Design one handle that fits three places on a wafer cassette, 900 pieces a year in all. It bolts to a flat wall through two M4 countersunk screws 168 mm apart, and gloved fingers need 28 mm of depth behind the grip and 90 mm of length. The cassette is lifted cold, with 100 N either straight out from the wall or along the wall at right angles to the grip, but the handle also goes through the 350 °C oven, where there is 45 mm of room outside the wall; paint and plastic are not allowed, and cost matters.

A bent strip needs no tooling and no welding, so the handle is laser cut from 3 mm 304 sheet, 17 mm wide, with four bends, and passivated instead of painted.

It stands 34 mm off the wall, which leaves 31 mm for fingers, and the grip is flat for 105 mm inside. The legs slope at 60°, and the inside bend radius is 3 mm, one thickness.

Pulling straight out is the harder load: 50 N x 84 mm = 4,200 N·mm at mid-grip, over 17 x 3² / 6 = 25.5 mm³, or 25.2 mm³ with the edges rounded, is 167 MPa, under the 205 MPa or so at which 304 yields cold. Along the wall, the tabs twist at about 35 MPa.

That lift also presses the fingers onto the strip's 3 mm thick edge, which comes square and sharp from the laser and can cut a glove if left so. The strip's edges are therefore rounded to 0.5 mm all round, on both faces, before it is bent.

Each round-ended tab has one countersunk hole. Its rim lies about 4 mm from the bend, close enough to be pulled out of shape, so the holes are drilled after bending.

The model, in CadQuery:

```python
"""Handle."""

from math import radians, tan
import cadquery as cq

HANDLE_T, HANDLE_W, HANDLE_H, HANDLE_R, HANDLE_ANGLE = 3, 17, 34, 3, 60
GRIP_L, HANDLE_SPAN = 112, 168
CLEARANCE, SINK = 4.5, 9  # M4
EDGE_R = 0.5  # all round the strip, on both faces, before bending

angle = radians(HANDLE_ANGLE)
knee = GRIP_L / 2
inner_knee = knee - HANDLE_T * tan(angle / 2)
run = (HANDLE_H - HANDLE_T) / tan(angle)
tip = HANDLE_SPAN / 2 + HANDLE_W  # past the rounded ends, which are trimmed below

# Bent strip: inside bends first, then outside bends
strip = (
    cq.Workplane("XZ")
    .polyline([
        (-tip, 0), (-inner_knee - run, 0), (-inner_knee, HANDLE_H - HANDLE_T),
        (inner_knee, HANDLE_H - HANDLE_T), (inner_knee + run, 0), (tip, 0),
        (tip, HANDLE_T), (knee + run, HANDLE_T), (knee, HANDLE_H),
        (-knee, HANDLE_H), (-knee - run, HANDLE_T), (-tip, HANDLE_T),
    ])
    .close()
    .extrude(HANDLE_W, both=True)
    .edges("|Y and (not (<X or >X or <Z or >Z))")
    .fillet(HANDLE_R)
    .edges("|Y and (<Z or >Z) and (not (<X or >X))")
    .fillet(HANDLE_R + HANDLE_T)
)

outline = cq.Workplane("XY").slot2D(HANDLE_SPAN + HANDLE_W, HANDLE_W).extrude(HANDLE_H)

handle = (
    strip.intersect(outline)
    .edges("(<Y or >Y) and (not |Z)")
    .fillet(EDGE_R)
    .copyWorkplane(cq.Workplane("XY", origin=(0, 0, HANDLE_T)))
    .pushPoints([(-HANDLE_SPAN / 2, 0), (HANDLE_SPAN / 2, 0)])
    .cskHole(CLEARANCE, SINK, 90, depth=HANDLE_T)
)

result = handle
```
